- Carries a switch lever's swing, 70° each way, from a hub above to a cam below.
- Datum: z = 0 at the plunger's axis, up positive.
- Housing: greased bores, 7 H7 from z = 12.8 to 17 and 4 H7 from -8 to -6.1, closed at -8.6.
- The shaft goes in from above, through spring driver, spring and cam.
- Cam: 4.5 mm square bore, z = -5.85 to -1.9.
- Torsion spring: bore 6.3 mm, 0.13 less when fully wound.
- Spring driver: loose on the shaft, 6 mm bore, z = 10 to 10.9, with a dog beside the spring pin.
- O-ring 5.3 x 1 at z = 15.
- Spring pin 1.5 x 6 at z = 11.7, pressed in from the front, ending 4.2 mm from the axis. It drives the spring through the driver and keeps the shaft in.
- Hub: 6 mm bore from z = 19.3, with a 118° end cone, 5.1 across at z = 27. M4 cup-point set screw at z = 23.1; any angle.
- Hand load: 1.2 N m.
- Coolant splash outside.
- 200,000 a year.

The shaft goes in from above, so its diameters step down from the upper bearing: 6.96 mm journal, 5.9 arbor, 4.42 square, 3.96 foot. It can then drop through the upper bearing, the driver, the spring and the cam.

It is turned from 420 stainless, since its top meets coolant. Both journals are cut in one chucking to keep them in line.

The square is the weakest section: 1200/(0.208 x 4.42³) = 67 MPa in torsion. The arbor leaves the fully wound spring 0.13 mm all round, and the driver's bore 0.05 mm.

The O-ring's groove is 5.4 mm across. In the 7 mm bore that leaves 0.8 mm for the 1 mm cord, a squeeze of about 20%.

The pin's hole is blind, so its floor sets how far the pin stands out. At 4.2 mm from the axis the pin cannot pass the upper bore's 3.5 mm radius.

The hub's seat is 5.9 mm and is knurled for the cup point to bite. Its tip tapers to 5.1 mm, where the hub's cone rests.

The part in CadQuery (millimetres):

```python
"""Shaft."""

import cadquery as cq

BOSS_TOP = 17
SHAFT_TOP = 27
KNURL_D = 5.9
NECK_D = 5
NECK_W = 1.3
JOURNAL_D = 7
JOURNAL_Z = 12.7
FOOT_D = 4
SHAFT_FOOT = -8.4
SHAFT_PLAY = 0.04
ARBOR_D, SQUARE_W, SQUARE_PLAY, SQUARE_Z, SQUARE_TOP = 5.9, 4.5, 0.08, -5.85, -1.9
FOOT_CHAMFER = 0.5
TIP_D = 5.1
TIP_L = 1
GROOVE_D, GROOVE_W, GROOVE_Z = 5.4, 1.3, 15  # for O-ring 5.3 x 1
CROSS_D = 1.5
CROSS_L = 6
CROSS_REACH = 4.2
CROSS_Z = 11.7


def ring(inner_d, z, height):
    """A ring-shaped cutter from z up, wider than the shaft."""
    return cq.Workplane("XY", origin=(0, 0, z)).circle(JOURNAL_D).circle(inner_d / 2).extrude(height)


foot, journal = (FOOT_D - SHAFT_PLAY) / 2, (JOURNAL_D - SHAFT_PLAY) / 2

# foot, spring's arbor, journal, and the hub's knurled seat
shaft = (
    cq.Workplane("XZ")
    .polyline([
        (0, SHAFT_FOOT), (foot, SHAFT_FOOT), (foot, SQUARE_Z), (ARBOR_D / 2, SQUARE_Z), (ARBOR_D / 2, JOURNAL_Z),
        (journal, JOURNAL_Z), (journal, BOSS_TOP), (KNURL_D / 2, BOSS_TOP), (KNURL_D / 2, SHAFT_TOP - TIP_L),
        (TIP_D / 2, SHAFT_TOP), (0, SHAFT_TOP),
    ])
    .close()
    .revolve(360, (0, 0), (0, 1))
    .faces("<Z").edges().chamfer(FOOT_CHAMFER)
    .cut(ring(GROOVE_D, GROOVE_Z - GROOVE_W / 2, GROOVE_W))
    .cut(ring(NECK_D, BOSS_TOP, NECK_W))
)

# a square drives the cam
square = (
    cq.Workplane("XY", origin=(0, 0, SQUARE_Z))
    .circle(journal)
    .rect(SQUARE_W - SQUARE_PLAY, SQUARE_W - SQUARE_PLAY)
    .extrude(SQUARE_TOP - SQUARE_Z)
)
shaft = shaft.cut(square)

# the cross pin is pressed to the floor of this hole
cross = cq.Workplane("XZ", origin=(0, CROSS_REACH, CROSS_Z)).circle(CROSS_D / 2).extrude(CROSS_L)
shaft = shaft.cut(cross)

result = shaft
```
